This piece closes the front of a 1 kW servo motor, carries its main bearing and bolts it to an oil-filled gearbox; 30,000 are needed a year. Measured rearward from the mounting face, it meets the gearbox with a 130 mm square flange, a 110 h7 pilot 6 mm high and four M8 bolts on a 145 mm circle, and the motor housing at 18.5 mm, where there is a bore of 120.96 to 120.98 mm, 5 mm deep, and four M6 threads on a 138 mm circle, 11° from the M8 bolts. It holds a 52 × 15 mm bearing from 3 to 18 mm, a 45 × 7 mm oil seal in front of that, and a clamping plate with three M4 screws on a 79 mm circle; the winding starts at 24.5 mm. The bearing brings 759 N across and up to 227 N forward, oil must not pass inward, and the housing joint must be IP65.

The flange needs solid corners for bolts and screws, too thick for pressure die casting, so I pour A356 in a gravity die and turn the working faces from both sides.

- The flange is 11.5 mm thick. The M6 heads sink 6.5 mm into it, below the mounting face, with 4 mm of metal between each sink and its M8 hole.
- Behind the flange the outline is notched at the corners for the M8 heads. A socket head takes 6.5 mm from the bolt's axis, or up to 6.64 mm if knurled. At the flange's rear face the flat across each notch stands 7.35 mm from that axis and the notch's sides 7.03 mm, which leaves almost 0.4 mm for errors in casting and thread. With a flat 0.7 mm shallower the cast wall would stand at 6.65 mm, and a small error would make the head foul.
- Between hub and spigot the casting is hollowed to a floor 4 mm thick round the hub and about 2.8 mm at the pilot's root, tied by six ribs.
- The bearing seat is 51.99 mm, a light press. The hub ends at 17.8 mm, so the bearing stands 0.2 mm proud and the plate clamps it.
- The spigot is 120.96 mm, 4.5 mm long, with an O-ring groove 2 mm wide and 1.2 mm deep.
- The M4 threads are blind. Each boss is also cored from the front, but almost 3 mm of metal stays between core and drill point, so oil finds no way past the seal.

The part in CadQuery (millimetres):

```python
"""Front shield."""

from math import atan2, cos, degrees, hypot, radians, sin, sqrt, tan
import cadquery as cq

HOUSING_AT = 18.5
FRONT_BEARING_AT = 3
FRONT_BEARING = (25, 52, 15)
FRONT_STOCK = 1.1
OUTER_DRAFT = 1.5
INNER_DRAFT = 3
LEAD_IN = 0.5
PITCH = {2: 0.4, 2.5: 0.45, 3: 0.5, 4: 0.7, 6: 1}
CLEAR = {2: 2.2, 2.5: 2.9, 3: 3.4, 4: 4.5, 6: 6.6}
DRILL_POINT = 140
FLANGE, FLANGE_THICK, FLANGE_CORNER, FLANGE_EDGE, FLANGE_PARTING = 130, 11.5, 11, 1.2, 1.5
BOLT_CIRCLE, BOLT_HOLE, PILOT, PILOT_HIGH = 145, 9, 109.98, 6
PILOT_RINGS, PILOT_STEP = (50, 43, 32.5, 27.5), 1.5
TIE_CIRCLE, TIE_ANGLE, TIE_SINK_D, TIE_SINK = 138, 34, 11, 6.5
SEAL_D, SEAL_WIDE, SEAL_AT, SEAL_STOP_D = 45, 7, -5.7, 42
RETAINER_CIRCLE, RETAINER_ANGLE, BOSS_CORE = 79, 90, 5.2
RETAINER_TAP = (4, 9, 11.5)  # blind, so that nothing passes the oil seal by
RETAINER_NIP = 0.2  # the 6205 stands so far proud of its M6 seat: the retainer's ears spring down onto their bosses and clamp it
FRONT_HUB_D, FRONT_FLOOR, FRONT_RIBS, FRONT_RIB_TOP, FRONT_RIB_ROOT, RIB, RETAINER_BOSS = 60, 1, 6, 12, 1.6, 3.5, 9.5
BODY, LOBE, LOBE_CORNER, NOTCH_FLAT, NOTCH_FILLET = 129, 88, 5, 3.5, 2  # a wider flat would crowd the M8 heads
SPIGOT, SPIGOT_LONG, SPIGOT_BORE = 120.96, 4.5, 114
GLAND_WIDE = 2
GLAND_DEEP = 1.2
GLAND_LAND = 1
BEARING_GRIP = 0.01


def polar(r, angle):
    return r * cos(radians(angle)), r * sin(radians(angle))


def circle_of(d, count, first=0):
    return [polar(d / 2, first + 360 * k / count) for k in range(count)]


def turned(points, angle):
    c, s = polar(1, angle)
    return [(x * c - y * s, x * s + y * c, *rest) for x, y, *rest in points]


def lean(depth, draft):
    return depth * tan(radians(draft))


BOLTS = circle_of(BOLT_CIRCLE, 4, 45)
TIES = circle_of(TIE_CIRCLE, 4, TIE_ANGLE)
RETAINER_SCREWS = circle_of(RETAINER_CIRCLE, 3, RETAINER_ANGLE)


def outline(points, plane="XY", z=0):
    """A closed wire from corners (x, y) or (x, y, radius)."""
    corners = []
    for before, point, after in zip(points[-1:] + points[:-1], points, points[1:] + points[:1]):
        corner = cq.Vector(*point[:2])
        if not point[2:]:
            corners.append([corner])
            continue
        radius = point[2]
        back = (cq.Vector(*before[:2]) - corner).normalized()
        ahead = (cq.Vector(*after[:2]) - corner).normalized()
        half = back.getAngle(ahead) / 2
        reach = radius / tan(half)
        middle = corner + (back + ahead).normalized() * (radius / sin(half) - radius)
        corners.append([corner + back * reach, middle, corner + ahead * reach])
    wire = cq.Workplane(plane, origin=(0, 0, z)).moveTo(corners[0][-1].x, corners[0][-1].y)
    for start, *arc in corners[1:] + corners[:1]:
        wire = wire.lineTo(start.x, start.y)
        if arc:
            wire = wire.threePointArc((arc[0].x, arc[0].y), (arc[1].x, arc[1].y))
    return wire.close()


def section(points):
    """A half section (r, z) revolved about z."""
    return outline(points, "XZ").revolve(360, (0, 0, 0), (0, 1, 0))


def drilled(d, depth):
    """A blind hole with its drill point, from z = 0 downward."""
    return section([(0, 0), (d / 2, 0), (d / 2, -depth), (0, -depth - d / 2 / tan(radians(DRILL_POINT / 2)))])


def tapped(d, thread, depth):
    return drilled(d - PITCH[d], depth).union(cq.Workplane("XY").circle(d / 2).extrude(-thread))


def placed(shape, points, z):
    """Copies of a shape at points (x, y) on height z."""
    return cq.Workplane("XY", origin=(0, 0, z)).pushPoints(points).eachpoint(lambda loc: shape.moved(loc))


def body_corners(grow=0):
    """Section of the body: a square with notches for the mounting bolts. The housing's grooves are left out here."""
    half, lobe, points = BODY / 2 + grow, LOBE / 2 + grow, []
    for side in range(4):
        edge = [(half, -lobe, LOBE_CORNER + grow), (half, lobe, LOBE_CORNER + grow),
                (lobe + NOTCH_FLAT, lobe, NOTCH_FILLET), (lobe, lobe + NOTCH_FLAT, NOTCH_FILLET)]
        points += turned(edge, 90 * side)
    return points


def gland(d, z):
    """Section of an O-ring groove in a spigot of diameter d, from z upward."""
    return [(d / 2 - GLAND_DEEP, z), (d / 2 + 1, z), (d / 2 + 1, z + GLAND_WIDE), (d / 2 - GLAND_DEEP, z + GLAND_WIDE)]


FRONT_BEARING_END = FRONT_BEARING_AT + FRONT_BEARING[2]
FRONT_HUB_END, FRONT_SEAT_D = FRONT_BEARING_END - RETAINER_NIP, FRONT_BEARING[1] - BEARING_GRIP
FRONT_SPIGOT_END = HOUSING_AT + SPIGOT_LONG
FRONT_GLAND_AT = HOUSING_AT + GLAND_LAND
SEAL_FLOOR = SEAL_AT + SEAL_WIDE
CORNER_REACH = FLANGE / sqrt(2)
FRONT_FACE = [(PILOT / 2 - LEAD_IN, -PILOT_HIGH), (PILOT / 2, LEAD_IN - PILOT_HIGH), (PILOT / 2, 0), (CORNER_REACH, 0)]
FRONT_SEAL_BORE = [(SEAL_D / 2 + LEAD_IN, -PILOT_HIGH), (SEAL_D / 2, LEAD_IN - PILOT_HIGH), (SEAL_D / 2, SEAL_FLOOR), (SEAL_STOP_D / 2 - 2, SEAL_FLOOR)]
FRONT_SPIGOT = [(SPIGOT_BORE / 2 - 1, FRONT_SPIGOT_END), (SPIGOT / 2 - LEAD_IN, FRONT_SPIGOT_END), (SPIGOT / 2, FRONT_SPIGOT_END - LEAD_IN), (SPIGOT / 2, HOUSING_AT), (CORNER_REACH, HOUSING_AT)]
FRONT_SEAT = [(RETAINER_CIRCLE / 2 + RETAINER_BOSS / 2 + 1, FRONT_HUB_END), (FRONT_SEAT_D / 2 + LEAD_IN, FRONT_HUB_END), (FRONT_SEAT_D / 2, FRONT_HUB_END - LEAD_IN),
              (FRONT_SEAT_D / 2, FRONT_BEARING_AT), (SEAL_STOP_D / 2, FRONT_BEARING_AT), (SEAL_STOP_D / 2, SEAL_FLOOR - 1.5)]


def at_rib_root(edge):
    """Whether an edge lies where a rib meets the hub, the floor or the wall."""
    x, y, z = edge.Center().toTuple()
    r, pitch = hypot(x, y), 360 / FRONT_RIBS
    angle = (degrees(atan2(y, x)) - RETAINER_ANGLE + pitch / 2) % pitch - pitch / 2
    beside_rib = FRONT_HUB_D / 2 < r < SPIGOT_BORE / 2 and abs(polar(r, angle)[1]) < RIB
    below_top = 0 < z < FRONT_RIB_TOP - 0.001
    end_of_top = abs(z - FRONT_RIB_TOP) <= 0.001 and edge.Length() < RIB
    return beside_rib and (below_top or end_of_top)


def front_shield_casting():
    # The flange's solid corners are too thick for pressure die casting, so it is poured in a gravity die
    rim, ring, boss, nose = PILOT_RINGS
    face, step, floor = -PILOT_HIGH, PILOT_STEP - PILOT_HIGH, 2 * PILOT_STEP - PILOT_HIGH
    joint, hub_top, spigot_top, seat = HOUSING_AT + FRONT_STOCK, FRONT_HUB_END + FRONT_STOCK, FRONT_SPIGOT_END + FRONT_STOCK, FRONT_SEAT_D / 2 - FRONT_STOCK
    pilot, spigot, seal, stop = PILOT / 2 + FRONT_STOCK, SPIGOT / 2 + FRONT_STOCK, SEAL_D / 2 - FRONT_STOCK, SEAL_STOP_D / 2 - FRONT_STOCK

    flange = [(x * FLANGE / 2, y * FLANGE / 2, FLANGE_CORNER) for x, y in ((-1, -1), (1, -1), (1, 1), (-1, 1))]
    shield = (
        outline(flange, z=FLANGE_PARTING)
        .extrude(FLANGE_THICK - FLANGE_PARTING, taper=OUTER_DRAFT)
        .faces(">Z").edges().fillet(FLANGE_EDGE)
    )
    body = outline(body_corners((FLANGE - BODY) / 2), z=FLANGE_PARTING).extrude(joint - FLANGE_PARTING, taper=OUTER_DRAFT)
    front = (
        outline(flange, z=FLANGE_PARTING)
        .extrude(FLANGE_PARTING + FRONT_STOCK, taper=OUTER_DRAFT)
        .faces(">Z").edges().fillet(FLANGE_EDGE + FRONT_STOCK)
        .rotate((0, 0, FLANGE_PARTING), (1, 0, FLANGE_PARTING), 180)
    )
    shield = shield.union(body).union(front)

    # Pilot with its stepped face, and the spigot
    shield = shield.union(section([
        (0, face), (nose - 0.4, face, 0.8), (nose, step, 0.8), (boss - 0.4, step, 0.8), (boss, floor, 0.8), (ring, floor, 0.8), (ring + 0.4, step, 0.8),
        (rim, step, 0.8), (rim + 0.4, face, 0.8), (pilot, face), (pilot + 0.3, -FRONT_STOCK), (pilot + 0.3, HOUSING_AT),
        (spigot + 0.3, HOUSING_AT), (spigot, spigot_top), (0, spigot_top)]))

    # Hollow round the bearing hub; the clamping plate and its screws lie in its mouth
    wall = SPIGOT_BORE / 2 - lean(spigot_top - 4, INNER_DRAFT)
    shield = shield.cut(section([
        (0, spigot_top), (0, hub_top), (FRONT_HUB_D / 2, hub_top), (FRONT_HUB_D / 2 + lean(hub_top - FRONT_FLOOR, INNER_DRAFT), FRONT_FLOOR, 2),
        (ring, FRONT_FLOOR), (rim, FRONT_FLOOR - 1, 2), (wall, 4, 2), (SPIGOT_BORE / 2, spigot_top)]))

    # Ribs, and bosses for the retainer's screws
    ribs = (
        cq.Workplane("XY", origin=(0, 0, FRONT_FLOOR - 1.5))
        .polarArray((FRONT_HUB_D + SPIGOT_BORE) / 4, RETAINER_ANGLE, 360, FRONT_RIBS)
        .rect((SPIGOT_BORE - FRONT_HUB_D) / 2 + 3, RIB + 0.5)
        .extrude(FRONT_RIB_TOP - FRONT_FLOOR + 1.5, taper=INNER_DRAFT)
    )
    shield = shield.union(ribs).edges().filter(at_rib_root).fillet(FRONT_RIB_ROOT)
    screw_boss = cq.Solid.makeCone(RETAINER_BOSS / 2, RETAINER_BOSS / 2 - lean(hub_top, INNER_DRAFT), hub_top - FRONT_FLOOR + 1)
    shield = shield.union(placed(screw_boss, RETAINER_SCREWS, FRONT_FLOOR - 1))

    # Cored bores, and a blind core in each boss
    shield = shield.cut(section([
        (0, face), (seal, face), (seal - 0.4, SEAL_FLOOR - FRONT_STOCK), (stop - 0.3, SEAL_FLOOR - FRONT_STOCK), (stop, FRONT_BEARING_AT + FRONT_STOCK),
        (seat - 0.65, FRONT_BEARING_AT + FRONT_STOCK, 1.6), (seat, hub_top), (0, hub_top)]))
    core = cq.Solid.makeCone(BOSS_CORE / 2, BOSS_CORE / 2 - 0.5, 6)
    return shield.cut(placed(core, RETAINER_SCREWS, floor))


shield = front_shield_casting()
for cut in (FRONT_FACE + [(CORNER_REACH, -PILOT_HIGH)], FRONT_SEAL_BORE + [(SEAL_STOP_D / 2 - 2, -PILOT_HIGH)],
            FRONT_SPIGOT + [(CORNER_REACH, FRONT_SPIGOT_END + 2), (FRONT_SPIGOT[0][0], FRONT_SPIGOT_END + 2)],
            FRONT_SEAT + [(0, SEAL_FLOOR - 1.5), (0, FRONT_HUB_END + 2), (FRONT_SEAT[0][0], FRONT_HUB_END + 2)], gland(SPIGOT, FRONT_GLAND_AT)):
    shield = shield.cut(section(cut))
shield = (
    shield
    .cut(cq.Workplane("XY").pushPoints(BOLTS).circle(BOLT_HOLE / 2).extrude(FLANGE_THICK))
    .cut(cq.Workplane("XY").pushPoints(TIES).circle(CLEAR[6] / 2).extrude(HOUSING_AT))
    .cut(cq.Workplane("XY").pushPoints(TIES).circle(TIE_SINK_D / 2).extrude(TIE_SINK))
    .cut(placed(tapped(*RETAINER_TAP).val(), RETAINER_SCREWS, FRONT_HUB_END))
)

result = shield
```
